Please design the retainer at the top of an elbow spindle; the forearm, tool and reel all hang from it. The spindle is 55 mm across with a 24 mm bore full of air lines, which must stay open. Its end has six M6 threads on a 40 mm circle.

The upper taper bearing's inner ring slides on the spindle. Its top face is the datum, and runs from 55 to 74 mm across; the rollers' cage starts beyond. A shim on the spindle's end comes level with that face and sets the bearings' play, so your part must be pulled flat on it.

Weight and bearing thrust together push up on the part's rim with about 10 kN. A lid closes the hub 22 mm above the datum. Clean and greased; 40 a year.

The part is a thick washer: it clamps on the shim in the middle and holds the bearing's ring at the rim. I laser-cut it from S355 plate, drill it and zinc plate it.

The outside is 70 mm. That covers 7.5 mm of the ring all round and stays 2 mm inside its edge, clear of the cage. The bore is 24 mm, like the spindle's, so the air lines meet no step. Six 6.6 mm holes on the 40 mm circle take the screws.

The rim load acts about 11 mm outside the screw circle. Between the holes some 86 mm of plate is left there, so at 7.9 mm thick the bending stress is 110,000 / 904 = 122 MPa. At 4.8 mm it would be about 340 MPa, close to yield, and the plate could dish and let the bearings go slack. With 6 mm screw heads the stack is 14 mm high, well under the lid.

The part in build123d (millimetres):

```python
"""Elbow end plate."""

import math
from functools import cache
from build123d import *

PLATE_8 = 7.94
CLEAR = {4: 4.5, 5: 5.5, 6: 6.6, 8: 9, 10: 11, 12: 13.5, 16: 17.5, 20: 22, 24: 26}
ELBOW_END = (70, PLATE_8, 40, 6)
END_SCREWS = 6
ELBOW_BORE = 24


def polar(radius, angle):
    return radius * math.cos(math.radians(angle)), radius * math.sin(math.radians(angle))


def circle_of(diameter, count, first=0):
    return [polar(diameter / 2, first + 360 * k / count) for k in range(count)]


def holes(spots, d):
    """Round holes in the sketch that is being drawn."""
    with Locations(*spots):
        Circle(d / 2, mode=Mode.SUBTRACT)


def end_ring(across, thick, way, end):
    """An end plate, or the shim under it."""
    _, _, circle, screw = end
    with BuildPart() as part:
        with BuildSketch():
            Circle(across / 2)
            Circle(way / 2, mode=Mode.SUBTRACT)
            holes(circle_of(circle, END_SCREWS), CLEAR[screw])
        extrude(amount=thick)
    return part.part


@cache
def make_elbow_end_plate():
    return end_ring(*ELBOW_END[:2], ELBOW_BORE, ELBOW_END)


result = make_elbow_end_plate()
```
